- Sits at the back of a stopcock, between the glass barrel and the rubber O-ring that pulls the plug into its taper.
- It must turn with the plug and slide on the glass, so that turning the plug never unwinds the nut behind the O-ring.
- Glass face (datum): a flat ring from 13.4 to 16.6 mm diameter.
- Plug's tail through the middle: 10 mm diameter, with one flat 4 mm from the axis.
- O-ring: 10 mm bore, 3.5 mm cord, pressing with about 48 N.
- Up to 3.5 mm along the tail is free; the nut needs the rest.
- No grease. Solvent splashes, 0 to 110 °C.
- It comes off by hand for cleaning.

Sliding on glass without grease, among solvents, points to PTFE. The face is 17 mm across and covers the whole glass ring, so 48 N spreads over 75 mm² and gives 0.6 MPa, which keeps creep low.

The hole follows the tail's shape with 0.25 mm of play on circle and flat: 10.5 mm across, with a flat 4.25 mm from the centre. The flat makes the washer turn with the plug, and the play lets it slip off by hand. The two corners where flat and circle meet are rounded to 1.5 mm, so an end mill can cut them, and the tail's sharp corners still clear.

At 2.5 mm thick it bridges the gap between tail and glass under the O-ring, and leaves the nut its thread.

It is turned and parted from rod, and then the keyed hole is milled. The faced side goes against the glass.

The part in CadQuery (millimetres):

```python
"""Washer."""

import math

import cadquery as cq

TAIL_D = 10
TAIL_FLAT = 4
WASHER_D, WASHER_T, WASHER_PLAY, KEY_CORNER = 17, 2.5, 0.25, 1.5
TAIL_R = TAIL_D / 2


def key_hole():
    """The washer's hole, keyed on the tail's flat."""
    r = TAIL_R + WASHER_PLAY
    x = TAIL_FLAT + WASHER_PLAY
    y = math.sqrt(r**2 - x**2)
    return (
        cq.Workplane("XY")
        .moveTo(x, -y)
        .threePointArc((-r, 0), (x, y))
        .close()
        .extrude(WASHER_T)
        .edges("|Z")
        .fillet(KEY_CORNER)
    )


washer = cq.Workplane("XY").circle(WASHER_D / 2).extrude(WASHER_T).cut(key_hole())

result = washer
```
